- Roof of a palm-sized folding quadcopter; 200,000 a year.
- Datum: craft's centre at floor level, nose toward −y. It meets the lower frame at z = 17.2.
- Four arms turn about (±19, ±19). Drums: 9.7 mm across, z 14.1 to 21.9, bore 3.3. Beams, 5.8 wide, swing 113° anticlockwise from the outward diagonal, with a stop at each end.
- Each arm has a sprung tooth: radius 5.6, z 17.4 to 20.1, 186° from its beam. Folding pulls on the spring; unfolding pushes.
- Frame screws, 1.4 × 4, rise on the pivot axes from z = 13.7.
- Board: 27 × 27, z 17.2 to 18; screws at ±(11.3, 11.3), 1.4 holes at ±(11.3, −11.3). Charge socket at the rear, switch at −x.
- Board's tabs: switch, 9.4 wide, to x = −15.95; charge socket, 9.4 wide about x = −1.5, to y = 16.75. Lamps look out at the seam from tabs 3.6 wide: rear at x = −9.4 (to y = 17.5), 6.4 and 9.6 (to y = 17.1); nose at x = 6.1 (to y = −16.2).
- Two motor leads, 0.5 thick, pass from each drum into the body opposite the open beam, at z 16 to 17.1.
- Front insert: 10.1 round, axis at z = 17.2, ears 13 wide, rear y −16.3.
- Loads: 50 N on top; 10 N on an arm, 18 mm out; 20 N up on one foot, also 18 mm out.

The roof has to be a bearing, a stop and a cover at once, so I mould it in one piece of ABS, which takes paint well. The roof is 0.95 mm thick, and its walls draft toward the seam so the tool opens straight.

Under each corner ring hangs a post, 3.0 to 3.3 mm thick, that leaves about 0.1 mm a side in the arm's bore. Its end has a 1.1 mm pilot for the frame screw. The ring is cut away where the beam swings, and the two ends of that cut are the stops.

The tooth's track is cut into the ring's inner wall. The open notch has a 60° flank, because a pulled spring cannot wedge. The folded notch is a 5° ramp, because a pushed one can.

Two bosses and two pegs locate the board. Slots open at the seam take the insert's ears, and a rib backs its upper rim.

The part in CadQuery (millimetres):

```python
"""Top shell."""

import math
import cadquery as cq

WALL, RIM_WALL = 0.95, 1.0  # the shell, in ABS, and its rim and ribs
DRAFT = 1.0
PLAY = 0.1  # a side, in the pivots
LEAD_IN = 0.3
SLOPE = math.tan(math.radians(DRAFT))
PIVOT = 19.0
FOLD = 113
QUARTERS = [cq.Location((0, 0, 0), (0, 0, 1), 90 * k) for k in range(4)]
PIVOTS = [quarter * cq.Location((PIVOT, PIVOT, 0), (0, 0, 1), 45) for quarter in QUARTERS]
SEAM = 17.2
WAIST_SIDE, WAIST_END = 16.55, 17.45
RIM_OUT, RIM_FOLD, RIM_END = 19.5, 18.45, 13.3
APEX = (0, 0, 28.8)
RIDGE = (10.6, 10.6, 26.75)
RIDGE_END = (14.3, 14.3, 24.1)
SCOOP_TOP = (9.7, 0, 26.3)
SCOOP_FOOT = (14.15, 0, 21.0)
SHOULDER = (13.55, 7.95)
LEDGE = 19.8
BROW_W, BROW_FRONT, BROW_TOP = 10.5, 18.35, 23.1
DECK_W, DECK_BACK, DECK_TOP, DECK_LEAN = 21.0, 16.5, 23.8, 3
PORT_X, PORT_HOOD_W, PORT_HOOD_TOP = -1.5, 14.0, 21.7
HOOD_W, HOOD_TOP, HOOD_LEAN, HOOD_R = 10.6, 22.4, 2, 0.8
NOTCH_W, NOTCH_BACK = 3.5, 15.1
CORNER_R, RING_BLEND = 0.4, 0.25
RING_R, RING_W, RING_TOP, RING_UNDER = 6.0, 1.0, 24.1, 22.1
CONE_R, CONE_FOOT, CONE_TIP_R, CONE_TIP, CONE_SIDES = 4.75, 23.4, 1.0, 26.0, 8
FLANGE_R, FLANGE_H, FLANGE_SPAN, FLANGE_BLEND = 7.1, 1.0, (200, 340), 0.4
WELL_R = 5.05
POST_R, POST_END = 1.6, 14.7
CROWN_ROOM = ((POST_R, RING_UNDER), (4.1, RING_UNDER), (4.1, 22.7), (POST_R, 24.45))
PILOT_D, PILOT_DEPTH = 1.1, 6.5  # for 1.4 mm thread-forming screws
FORK_PEGS, FORK_PEG_D, FORK_END = ((6.0, 169), (6.9, 194)), 1.3, 15.75  # radius and angle; the motor leads slide between them
FORK_PAD_R, FORK_PAD_SPAN = 6.6, (166, 196)  # carries the pegs and backs the detent's notch
SCREW_L = 4.0
NOSE_LAMP = (6.1, -16.2)  # blue, under the board; it looks out beside the blank
TAIL_LAMP, CHARGE_LAMP, FULL_LAMP = (-9.4, 17.5), (6.4, 17.1), (9.6, 17.1)  # red, orange and green, on the board
REAR_LAMPS = (TAIL_LAMP, CHARGE_LAMP, FULL_LAMP)
LAMP_TAB_W, LAMP_WINDOW_W = 3.6, 2.0
BLANK_R, BLANK_FRONT, BLANK_L = 5.05, 20.3, 4.0
EAR_SPAN, EAR_H, BLANK_T = 13.0, 1.5, 1.05
BACKSTOP_W, BACKSTOP_UNDER = 4.0, 20.7  # a rib of the shell behind the blank's upper rim
BLANK_REAR = BLANK_L - BLANK_FRONT
ARM_SEAM = 18.6
BEAM_W = 5.8
GATE_TOP = 17.3
TONGUE_UNDER = GATE_TOP + PLAY
TONGUE_TOP = 20.9
TONGUE_R = 4.8
TOOTH_AT = 186
TOOTH_R = 5.6
TOOTH_TOP = 20.1
CREST_W, CREST_R = 0.3, 0.2  # the tooth's flat, and the rounds beside it
OPEN_PRELOAD, FOLDED_PRELOAD = 0.3, 0.2  # the tooth is drawn so far into the track at the stops, and presses the arm against them
OPEN_FLANK = 60  # degrees; folding pulls on the tongue, which cannot wedge, so the open notch is steep
FOLDED_RAMP, FOLDED_LIFT = 5, 0.15  # degrees and mm; unfolding pushes on the tongue, so the folded notch is shallow
BOARD_T = 0.8
BOARD_TOP = SEAM + BOARD_T
TAB_W = 9.4
SWITCH_TAB = 15.95
PORT_TAB = 16.75
MOUNT, BOSS_D, PEG_POST_D, PEG_D = 11.3, 3.1, 2.0, 1.2
BOARD_SCREWS = ((MOUNT, MOUNT), (-MOUNT, -MOUNT))
BOARD_PEGS = ((-MOUNT, MOUNT), (MOUNT, -MOUNT))
PORT_SIZE = (7.5, 5.0, 2.45)


def level(z):
    return cq.Workplane("XY", origin=(0, 0, z))


def polar(r, angle):
    return r * math.cos(math.radians(angle)), r * math.sin(math.radians(angle))


def placed(part, places):
    """Copies of a part, one at each location."""
    return cq.Workplane(obj=cq.Compound.makeCompound([part.val().moved(place) for place in places]))


def spread(part, points):
    """Copies of a part, one at each point (x, y)."""
    return placed(part, [cq.Location((x, y, 0)) for x, y in points])


def lofted(section, start, end):
    """The ruled solid between a section's outlines at heights start and end."""
    return cq.Workplane(obj=cq.Solid.makeLoft([section(z).val() for z in (start, end)], True))


def turned(profile, span=(0, 360)):
    """A profile of (radius, height) revolved about z."""
    return (
        cq.Workplane("XZ")
        .polyline(list(profile))
        .close()
        .revolve(span[1] - span[0], (0, 0, 0), (0, 1, 0))
        .rotate((0, 0, 0), (0, 0, 1), span[0])
    )


def drafted(r, start, end, span=(0, 360)):
    """A round of radius r at height start, narrowing by the draft toward height end."""
    return turned(((0, start), (r, start), (r - abs(end - start) * SLOPE, end), (0, end)), span)


def facing(x, y, start, end):
    """The plane at height start that looks toward height end."""
    return cq.Plane(origin=(x, y, start), xDir=(1, 0, 0), normal=(0, 0, end - start))


def block(x, y, w, l, start, end, lean=DRAFT, r=0):
    """A block of w by l at height start, narrowing toward height end."""
    section = cq.Sketch().rect(w, l)
    if r:
        section = section.vertices().fillet(r).reset()
    return cq.Workplane(facing(x, y, start, end)).placeSketch(section).extrude(abs(end - start), taper=lean)


def bar(w, start, end, length, r, lean=DRAFT):
    """A bar along x, w wide at height start; it narrows toward height end, where its two edges are rounded."""
    narrow = w / 2 - abs(end - start) * math.tan(math.radians(lean))
    return (
        cq.Workplane("YZ")
        .polyline([(-w / 2, start), (w / 2, start), (narrow, end), (-narrow, end)])
        .close()
        .extrude(length)
        .edges("|X and >Z")
        .fillet(r)
    )


def rim(inset, end):
    """The body's outline from pivot to pivot, drawn from the seam to height end."""
    points = []
    for k, waist in enumerate((WAIST_SIDE, WAIST_END, WAIST_SIDE, WAIST_END)):
        flare = (RIM_OUT - waist) / RIM_END
        middle = [(BROW_FRONT, -BROW_W / 2), (BROW_FRONT, BROW_W / 2)] if k == 3 else [(waist, 0)]
        side = [(RIM_FOLD, -RIM_END), (RIM_FOLD, (waist - RIM_FOLD) / flare), *middle, (RIM_OUT, RIM_END), (PIVOT, PIVOT)]
        c, s = polar(1, 90 * k)
        points += [(x * c - y * s, x * s + y * c) for x, y in side]

    def section(z):
        outline = level(z).polyline(points).close()
        inward = inset + abs(z - SEAM) * SLOPE
        return outline.offset2D(-inward, "intersection") if inward else outline

    return lofted(section, SEAM, end)


def facet(a, b, c):
    normal = (cq.Vector(b) - cq.Vector(a)).cross(cq.Vector(c) - cq.Vector(a)).normalized()
    return cq.Plane(origin=a, normal=normal if normal.z > 0 else normal * -1)


def roof_facets():
    """Top, shoulder, scoop and the small step under the scoop."""
    top = facet(APEX, SCOOP_TOP, RIDGE)
    x, y = SHOULDER
    shoulder = (x, y, APEX[2] - (top.zDir.x * x + top.zDir.y * y) / top.zDir.z)
    scoop = facet(SCOOP_TOP, SCOOP_FOOT, shoulder)
    step = cq.Plane(origin=SCOOP_FOOT, normal=(scoop.zDir.x, scoop.zDir.y, 2 * SLOPE))
    return top, facet(RIDGE, shoulder, RIDGE_END), scoop, step


def canopy(inset):
    """The faceted body with its ledge, brow, deck and hoods; with inset, the room inside it."""
    reach = PIVOT + 2
    quarter = level(SEAM).polyline([(0, 0), (reach, 0), (reach, reach)]).close().extrude(APEX[2])
    for plane in roof_facets():
        above = cq.Workplane(plane).workplane(offset=-inset).rect(5 * reach, 5 * reach).extrude(5 * reach)
        quarter = quarter.cut(above)
    quarter = quarter.mirror("XZ", union=True)
    return (
        quarter.union(placed(quarter, QUARTERS[1:]))
        .union(block(0, 0, 2 * reach, 2 * reach, SEAM, LEDGE - inset, 0))
        .union(block(0, -BROW_FRONT / 2, BROW_W - 2 * inset, BROW_FRONT, SEAM, BROW_TOP - inset, r=CORNER_R))
        .union(block(0, (DECK_BACK - inset) / 2, DECK_W - 2 * inset, DECK_BACK - inset, SEAM, DECK_TOP - inset, DECK_LEAN))
        .union(block(PORT_X, reach / 2, PORT_HOOD_W - 2 * inset, reach, SEAM, PORT_HOOD_TOP - inset))
        .union(bar(HOOD_W - 2 * inset, SEAM, HOOD_TOP - inset, -reach, max(HOOD_R - inset, 0.2), HOOD_LEAN))
        .intersect(rim(RIM_WALL if inset else 0, APEX[2] + 1))
    )


def crown():
    """The ring with its skirt and flange, round an eight-sided cone whose facets run out into a round groove."""
    bead, flange = RING_TOP - RING_W / 2, SEAM + FLANGE_H
    foot, tip = CONE_R + 0.1, CONE_TIP_R * math.cos(math.pi / CONE_SIDES)  # from the axis to the flats
    flats = (
        cq.Workplane("XZ")
        .polyline([(-foot, CONE_FOOT), (foot, CONE_FOOT), (tip, CONE_TIP), (-tip, CONE_TIP)])
        .close()
        .extrude(2 * CONE_R, both=True)
    )
    cone = turned(((0, CONE_FOOT), (CONE_R, CONE_FOOT), (CONE_R - 0.5, CONE_TIP), (0, CONE_TIP)))
    for k in range(CONE_SIDES // 2):
        cone = cone.intersect(flats.rotate((0, 0, 0), (0, 0, 1), (k + 0.5) * 360 / CONE_SIDES))
    ring = (
        cq.Workplane("XZ")
        .polyline([
            (RING_R - RING_W, bead),
            (RING_R - RING_W, CONE_FOOT),
            (0, CONE_FOOT),
            (0, SEAM),
            (RING_R + (bead - SEAM) * SLOPE, SEAM),
            (RING_R, bead),
        ])
        .threePointArc((RING_R - RING_W / 2, RING_TOP), (RING_R - RING_W, bead))
        .close()
        .revolve(360, (0, 0, 0), (0, 1, 0))
    )
    skirt = (
        cq.Workplane("XZ")
        .polyline([
            (RING_R, flange + FLANGE_BLEND),
            (0, flange),
            (0, SEAM),
            (FLANGE_R, SEAM),
            (FLANGE_R - 0.02, flange - FLANGE_BLEND),
        ])
        .radiusArc((FLANGE_R - 0.02 - FLANGE_BLEND, flange), -FLANGE_BLEND)
        .tangentArcPoint((RING_R, flange + FLANGE_BLEND), relative=False)
        .close()
        .revolve(FLANGE_SPAN[1] - FLANGE_SPAN[0], (0, 0, 0), (0, 1, 0))
        .rotate((0, 0, 0), (0, 0, 1), FLANGE_SPAN[0])
    )
    return ring.union(cone).union(skirt)


def swing(end):
    """The room that the beam sweeps, from the seam to height end. Its sides are the two stops."""
    half, reach = BEAM_W / 2 + math.copysign(ARM_SEAM - SEAM, end - SEAM) * SLOPE, FLANGE_R + 3
    across, along = polar(half, FOLD + 90), polar(reach, FOLD)
    return (
        level(SEAM)
        .polyline([(0, -half), (reach, -half), (reach, reach), (along[0] + across[0], along[1] + across[1]), across])
        .close()
        .extrude(end - SEAM, taper=DRAFT)
    )


def lean(z):
    """How far the draft moves the tongue and its track outward at height z."""
    return ((TONGUE_UNDER + TONGUE_TOP) / 2 - z) * SLOPE


def open_notch():
    """Holds the open arm: the tooth bears on its steep flank."""
    seated = cq.Vector(TOOTH_R - CREST_R, CREST_W / 2) + cq.Vector(*polar(CREST_R - OPEN_PRELOAD, OPEN_FLANK))
    flank = cq.Vector(*polar(1, OPEN_FLANK - 90))
    mouth, floor = (seated + flank * ((r - seated.x) / flank.x) for r in (TONGUE_R - 0.1, TOOTH_R + PLAY))

    def section(z):
        points = [(mouth.x, mouth.y), (mouth.x, -1.3), (floor.x, -0.8), (floor.x, floor.y)]
        return level(z).polyline([(x + lean(z), y) for x, y in points]).close()

    return lofted(section, SEAM, TOOTH_TOP + LEAD_IN).rotate((0, 0, 0), (0, 0, 1), TOOTH_AT)


def folded_notch():
    """The well widens in a slow spiral, which eases the tongue, and ends in the shallow ramp that holds the folded arm."""
    seat, slope = TOOTH_R - FOLDED_PRELOAD, math.tan(math.radians(FOLDED_RAMP))
    start, crest, past = 5, FOLD - math.degrees(FOLDED_LIFT / slope / seat), 5
    low, high = WELL_R - 0.1, seat - FOLDED_LIFT

    def section(z):
        at = lambda r, angle: polar(r + lean(z), TOOTH_AT + angle)
        return (
            level(z)
            .moveTo(*at(low, start))
            .threePointArc(at((low + high) / 2, (start + crest) / 2), at(high, crest))
            .threePointArc(at(seat, FOLD), at(seat + math.radians(past) * seat * slope, FOLD + past))
            .lineTo(*at(low, FOLD + 3 * past))
            .close()
        )

    return lofted(section, SEAM, TOOTH_TOP)


def pivot_room():
    """What is taken out under a crown: the drum's well, the beam's swing and the detent's track."""
    return (
        turned(((0, SEAM), (WELL_R + 0.15, SEAM), (WELL_R + 0.03, SEAM + LEAD_IN), (WELL_R - 0.03, RING_UNDER), (0, RING_UNDER)))
        .union(swing(RING_UNDER))
        .union(turned(CROWN_ROOM))
        .union(open_notch())
        .union(folded_notch())
    )


def fork(start):
    """Two pegs, from height start down past the seam, that keep the motor leads off the faces on which the frame lands."""
    r = lambda z: FORK_PEG_D / 2 + (z - SEAM) * SLOPE
    peg = turned(((0, start), (r(start), start), (r(FORK_END + LEAD_IN), FORK_END + LEAD_IN), (r(FORK_END) - LEAD_IN, FORK_END), (0, FORK_END)))
    return spread(peg, [polar(*spot) for spot in FORK_PEGS])


def pilot(mouth):
    """The drafted hole for a thread-forming screw, with its lead-in; it has its size half a screw's length in from the mouth."""
    r = lambda z: PILOT_D / 2 - (z - mouth - SCREW_L / 2) * SLOPE * 0.6
    return turned(((0, mouth), (r(mouth) + 0.2, mouth), (r(mouth + 0.2), mouth + 0.2), (r(mouth + PILOT_DEPTH), mouth + PILOT_DEPTH), (0, mouth + PILOT_DEPTH)))


def post():
    """The arm's pivot."""
    tip, root = POST_R - 0.08, CROWN_ROOM[3][1] + 0.3
    return turned(((0, POST_END), (tip - LEAD_IN, POST_END), (tip, POST_END + LEAD_IN), (POST_R + 0.04, root), (0, root)))


def lens_seat(back):
    """The round seat of the blank or a camera, half in the shell and half in the frame; it ends at y = back."""
    return cq.Workplane("XZ", origin=(0, -BLANK_FRONT, SEAM)).circle(BLANK_R + PLAY).extrude(-BLANK_FRONT - back)


def shell_skin():
    skin = canopy(0).union(placed(crown(), PIVOTS))
    on_ring = lambda p: p.z > SCOOP_FOOT[2] + 0.3 and abs(math.hypot(abs(p.x) - PIVOT, abs(p.y) - PIVOT) - RING_R) < 0.1
    return (
        skin.edges()
        .filter(lambda edge: edge.geomType() != "CIRCLE" and on_ring(edge.startPoint()) and on_ring(edge.endPoint()))
        .fillet(RING_BLEND)
    )


def shell_room():
    """The room under the roof, less the bosses and blocks that hang into it."""
    ear_y, behind = BLANK_REAR - BLANK_T / 2, BLANK_REAR + PLAY
    room = (
        canopy(WALL)
        .cut(placed(drafted(WELL_R + WALL + 0.25, APEX[2], SEAM), PIVOTS))
        .cut(placed(drafted(FORK_PAD_R + 0.2, APEX[2], SEAM, FORK_PAD_SPAN), PIVOTS))
        .cut(placed(fork(APEX[2]), PIVOTS))
    )
    for spots, d in ((BOARD_SCREWS, BOSS_D), (BOARD_PEGS, PEG_POST_D)):
        room = room.cut(spread(drafted(d / 2 + (APEX[2] - BOARD_TOP) * SLOPE, APEX[2], BOARD_TOP), spots))
    # The blank's seat: a slotted block for each ear, and a rib behind its upper rim.
    for side in (-1, 1):
        room = room.cut(block(side * (EAR_SPAN / 2 - 0.2), ear_y - 0.4, 2.8, 4.5, BROW_TOP + 2, SEAM))
    room = (
        room.cut(block(0, behind + RIM_WALL / 2, BACKSTOP_W, RIM_WALL + 0.08, BROW_TOP, BACKSTOP_UNDER))
        .union(block(0, ear_y, EAR_SPAN + 2 * PLAY, BLANK_T + 2 * PLAY, SEAM, SEAM + EAR_H + PLAY))
        .union(lens_seat(behind))
    )
    # A lintel carries the roof across the switch's notch.
    room = room.cut(block(RIM_WALL / 2 - NOTCH_BACK, 0, RIM_WALL + 0.1, HOOD_W, HOOD_TOP, LEDGE))
    # Pockets for the board's tabs, and the openings for switch, port and rear lamps.
    room = (
        room.union(block(NOSE_LAMP[0], NOSE_LAMP[1] + 1.5, LAMP_TAB_W + 4 * PLAY, 4, SEAM, BOARD_TOP + PLAY))
        .union(block(-SWITCH_TAB + 2 - PLAY, 0, 4, TAB_W + 2 * PLAY, SEAM, BOARD_TOP + PLAY))
        .union(block(-NOTCH_BACK - 2, 0, 4, NOTCH_W + 0.1, SEAM, HOOD_TOP + 0.5, r=CORNER_R))
        .union(block(PORT_X, PORT_TAB - 2 + PLAY, TAB_W + 2 * PLAY, 4, SEAM, BOARD_TOP + PLAY))
        .union(block(PORT_X, PORT_TAB + 1, PORT_SIZE[0] + 0.5, 6, SEAM, PORT_HOOD_TOP - WALL))
    )
    for x, y in REAR_LAMPS:
        room = room.union(block(x, y + 1, LAMP_WINDOW_W, 3, SEAM, LEDGE - WALL))
    return room


board_peg = turned(((0, SEAM - 0.3), (PEG_D / 2 - LEAD_IN, SEAM - 0.3), (PEG_D / 2, SEAM + 0.1), (PEG_D / 2, BOARD_TOP), (0, BOARD_TOP)))

shell = (
    shell_skin()
    .cut(shell_room())
    .cut(placed(pivot_room(), PIVOTS))
    .union(placed(post(), PIVOTS))
    .union(placed(fork(SEAM), PIVOTS))
    .cut(placed(pilot(POST_END), PIVOTS))
    .cut(spread(pilot(BOARD_TOP), BOARD_SCREWS))
    .union(spread(board_peg, BOARD_PEGS))
)

result = shell
```
